A 120 kg battery rolls sideways into a truck between two guides and must stay there while driving. Design the piece that ties it to the frame; 60 a year. The guide's top and a lip on the battery lie level. Each has an M8 tapped hole, and a line through both runs square to the way the battery rolls. Datum is the guide's hole: the battery's is 42 mm away, but may sit 3 mm nearer or farther, since the battery has play between its guides. A wall stands 13 mm beyond the guide's hole, and the battery's case 14 mm behind the line of the holes. Cornering pushes the battery outward with about 240 N. One person removes the piece with a hand tool at each battery change. Dry, dusty hall.

A flat link across the two tapped holes does the job: 70 x 26 x 6 mm, laser-cut from S235 and zinc plated, because paint would wear off under the washers at each battery change.

The guide's end has a round 9 mm hole. The battery's end has a slot 9 mm wide with 7 mm between its end centres, so the screw can sit 3.5 mm either way and covers the 3 mm of play.

The push of 240 N acts across the link. Both ends are clamped, so each screw holds 240 x 21 = 5 N m by friction, about half of what a tight M8 gives. Both screws must therefore be tightened fully.

The slot does not stand that under a bare screw head. A 13 mm head would rest on only 2 mm at each side of the slot, about 26 mm2, and the 17 kN of a tight M8 would press there with some 650 MPa, where S235 bears about 490. The head would dig in and the grip would fade. Each screw therefore has a hardened washer, 23 mm across and 4 mm thick (DIN 6340), under its head. It covers the slot wherever the screw sits and rests on about 290 mm2 of the link, with some 60 MPa. The screws are M8 x 20, which reach 10 mm into the thread. Washers and screws are bought; the model below has only the link.

The round hole lies 11 mm from its end, 2 mm clear of the wall. The washer there reaches 0.5 mm past that end, 1.5 mm clear of the wall. Half the width is 13 mm, which leaves 1 mm to the battery's case. Corners are rounded by 3 mm for the hand that lifts it out.

The part in CadQuery (millimetres):

```python
"""Battery retainer."""

import cadquery as cq

RETAINER = (70, 26, 6)
RETAINER_X = (-587, -545)
CLEAR = {3: 3.4, 4: 4.5, 5: 5.5, 6: 6.6, 8: 9, 10: 11, 12: 13.5, 16: 17.5, 20: 22}


def make_battery_retainer():  # its slot takes up the battery's play between the guides
    return (
        cq.Workplane("XY")
        .center(RETAINER[0] / 2 - 11, 0)
        .rect(*RETAINER[:2])
        .extrude(-RETAINER[2])
        .edges("|Z")
        .fillet(3)
        .faces(">Z")
        .workplane(origin=(0, 0, 0))
        .hole(CLEAR[8])
        .faces(">Z")
        .workplane(origin=(RETAINER_X[1] - RETAINER_X[0], 0, 0))
        .slot2D(7 + CLEAR[8], CLEAR[8])  # a hardened washer 23 x 4 under the screw's head bridges it
        .cutBlind(-RETAINER[2])
    )


result = make_battery_retainer()
```
